Two battery packs, each 127 x 80.5 mm in plan and 2.6 kg, stand side by side in the torso of a running robot, and this part carries them over the waist motor; they slide in from the front, and landings press them down at 3 g. It rests on two ledges of the torso's base, 59 to 64 mm in front of and behind the centre, the rear one open for 19 mm either side of the middle, with M3 threads in 8 mm bosses 59.5 mm from the centre and 30 mm to either side. The chest and back plates stand 64 mm from the centre and the side panels 81 mm, the air is dry, and 100 are needed a year.

The floor spans 118 mm between its ledges and must leave nothing for a sliding pack to catch on. A flat plate of 5052, 3 mm thick, does this. It is laser-cut, countersunk and anodised, with no tooling.

It measures 127.6 x 161 mm, which leaves 0.2 mm to the front and back plates and 0.5 mm to each side. Four countersunk M3 screws lie flush under the packs.

Two windows of 84 x 48 mm take out 64 g. The strips that remain are 65 mm wide in all. Both packs at 3 g weigh 153 N, so bending gives 153 × 118 / 8 over a section modulus of 97.5 mm³, or 23 MPa. The middle strip, 32 mm wide, ends over the rear ledge's opening, so the frame behind the windows, 21.8 mm wide, bridges 38 mm and carries that end: 38 N × 38 / 4 over 32.7 mm³, or 11 MPa. The middle sags about 0.3 mm. Windows with 8 mm corners leave the packs bearing on a frame and a broad middle strip.

CAD program (OpenSCAD, mm):

```openscad
// Battery floor.

$fn = 96;
eps = 0.01;

gap = 0.5;
clearance_hole = 3.4;  // M3
sunk_head = 2.24;      // head diameter per mm of thread

torso_front = 67;
torso_skin = 3;
torso_inner = 81;
base_top = 98;
battery_floor = 3;

inside = torso_front - torso_skin;  // the inner faces of chest and back

module rectangle(x0, x1, y0, y1, radius) {
    translate([x0 + radius, y0 + radius])
        offset(r = radius)
            square([x1 - x0 - 2 * radius, y1 - y0 - 2 * radius]);
}

// The hole that a sunk screw passes. The head bears at the origin, with z out of the work;
// grip is what the screw passes before its thread.
module clearance(m, hole, grip) {
    head = sunk_head * m + 0.1;
    rotate_extrude()
        polygon([
            [0, -grip - eps],
            [hole / 2, -grip - eps],
            [hole / 2, (hole - head) / 2],
            [head / 2, 0],
            [head / 2, eps],
            [0, eps]
        ]);
}

difference() {
    translate([0, 0, base_top])
        linear_extrude(battery_floor)
            rectangle(-inside + 0.2, inside - 0.2, -torso_inner + gap, torso_inner - gap, 2);

    for (side = [0, 1])
        mirror([0, side, 0])
            translate([0, 0, base_top - eps])
                linear_extrude(battery_floor + 2 * eps)
                    rectangle(-42, 42, 16, 64, 8);

    for (way = [1, -1], y = [-30, 30])
        translate([way * (inside - 4.5), y, base_top + battery_floor])
            clearance(3, clearance_hole, battery_floor);
}
```
